When a surge arrester is pulled off its bushing, an arc may follow the copper probe. A white acetal nose on the probe's end puts it out with its gas. This pin holds that nose.
- Probe's end face is the datum. Its hole is 6.2 mm wide for the first 10 mm, then threaded M6 to 25 mm deep.
- The nose is 52 mm long and 12.7 mm across, narrowing to 10 mm over its last 9 mm. It is moulded directly on the pin and must not slide off or let the pin show at the tip.
- The pin must not carry current beyond the copper.
- It is screwed in by hand with locking compound, and sees knocks from the side while the probe is being aimed.
- Quantity: 20,000 a year.

Metal is out, since it would carry the live end on into the nose. Pultruded glass-fibre rod insulates, and its lengthwise fibres suit a slim pin that is knocked sideways. It is bought at 6 mm, sawn and turned.

The pin is 70.5 mm long. Of this, 22 mm goes into the probe. The last 14 mm there is threaded, and 12 mm of that engages, two diameters, because the hole's first 10 mm is plain.

The other 48.5 mm runs up the nose and stops 3.5 mm short of its tip, so acetal covers the end. Along most of the pin the acetal is 3.35 mm thick, an easy wall to mould.

Acetal hardly sticks to anything, so two grooves hold it, each 2 mm wide and 0.5 mm deep, near the tip. They are shallow enough to leave a 5 mm core.

The part in CadQuery (millimetres):

```python
"""Follower pin. Along z, the probe's end at 0."""

import cadquery as cq

FOLLOWER_L = 52
PIN_D = 6
PIN_GRIP = 22
PIN_COVER = 3.5
PIN_L = PIN_GRIP + FOLLOWER_L - PIN_COVER
PIN_GROOVES, PIN_GROOVE_W, PIN_GROOVE_D = (6, 12), 2, 5  # from the pin's tip
CHAMFER = 0.5

tip = PIN_L - PIN_GRIP
pin = (
    cq.Workplane("XY", origin=(0, 0, -PIN_GRIP))
    .circle(PIN_D / 2)
    .extrude(PIN_L)
    .faces("<Z")
    .edges()
    .chamfer(CHAMFER)
)
for groove in PIN_GROOVES:
    ring = (
        cq.Workplane("XY", origin=(0, 0, tip - groove - PIN_GROOVE_W))
        .circle(PIN_D)
        .circle(PIN_GROOVE_D / 2)
        .extrude(PIN_GROOVE_W)
    )
    pin = pin.cut(ring)

result = pin
```
